A colour sensor must swing from looking up to looking sideways on top of a small robot, and this arm carries it on a micro servo rated at 0.05 N m. The servo's axis is horizontal. Its horn has a flat face with arms reaching 14 mm up and down, 2.2 mm clearance holes 10.5 mm from the axis on each arm, and a central screw whose 4 mm head must stay reachable; the arm's screws come from behind the horn. The sensor board, about 5 g with its lamps, stands on 1 mm spacers, whose feet are 71 mm above the axis. Its two M2 screws enter from above, 4.1 and 8.7 mm behind the horn's face, on the servo's side. From 8 mm below the axis, anything that swings must pass through a slot 28 mm long, and there is room down to 15 mm. Indoor use, 300 a year.

The arm needs a face against the horn and a shelf under the board, at right angles. One strip of aluminium, 10 mm wide, laser-cut and bent once at the top, gives both and stays light for the servo. The board's 5 g at 71 mm asks only 0.005 × 9.81 × 0.071 = 0.0035 N m.

The sheet is 2 mm thick so that it can be tapped. M2 has a pitch of 0.4 mm, which gives five threads, and neither the horn nor the board needs nuts. These holes are drilled and tapped after bending.

The shelf turns back over the servo, where the board's screws are, and reaches 11.5 mm behind the horn's face. The strip's tail runs 14 mm below the axis to back the whole lower horn arm, with a rounded end that swings through the slot. A 4.6 mm hole at the axis lets the horn's screw be undone with the mast in place.

The part in CadQuery (millimetres):

```python
"""Mast. A strip along +y that lies on the horn, z = 0; its top is bent back over the servo and carries the colour board."""

import cadquery as cq


def grid(columns, rows, dx, dy):
    return [((i - (columns - 1) / 2) * dx, (k - (rows - 1) / 2) * dy) for i in range(columns) for k in range(rows)]


ARM_REACH = 14
ARM_HOLE = 10.5
ARM_SCREWS = grid(1, 2, 0, 2 * ARM_HOLE)
HORN_PASS_D = 4.6  # room for the horn screw's head
MAST_W, MAST_T, HEAD_UP = 10, 2, 71
HEAD_REACH, HEAD_SCREWS = 13.5, (6.1, 10.7)  # the mast's bent end under the colour board

t, start = MAST_T, HEAD_UP - 2 * MAST_T
mast = (
    cq.Workplane("YZ")
    .moveTo(-ARM_REACH, 0)
    .lineTo(start, 0)
    .tangentArcPoint((start + t, -t), relative=False)
    .lineTo(start + t, t - HEAD_REACH)
    .lineTo(HEAD_UP, t - HEAD_REACH)
    .lineTo(HEAD_UP, -t)
    .tangentArcPoint((start, t), relative=False)
    .lineTo(-ARM_REACH, t)
    .close()
    .extrude(MAST_W / 2, both=True)
    .edges("|Z and <Y")
    .fillet(MAST_W / 2 - 0.5)
    .edges("|Y and <Z")
    .fillet(1.5)
)
mast = mast.cut(cq.Workplane("XY").circle(HORN_PASS_D / 2).extrude(t))
mast = mast.cut(cq.Workplane("XY").pushPoints(ARM_SCREWS).circle(2 / 2).extrude(t))  # M2
mast = mast.cut(
    cq.Workplane("XZ", origin=(0, HEAD_UP, 0))
    .pushPoints([(0, t - back) for back in HEAD_SCREWS])
    .circle(2 / 2)  # M2
    .extrude(t)
)

result = mast
```
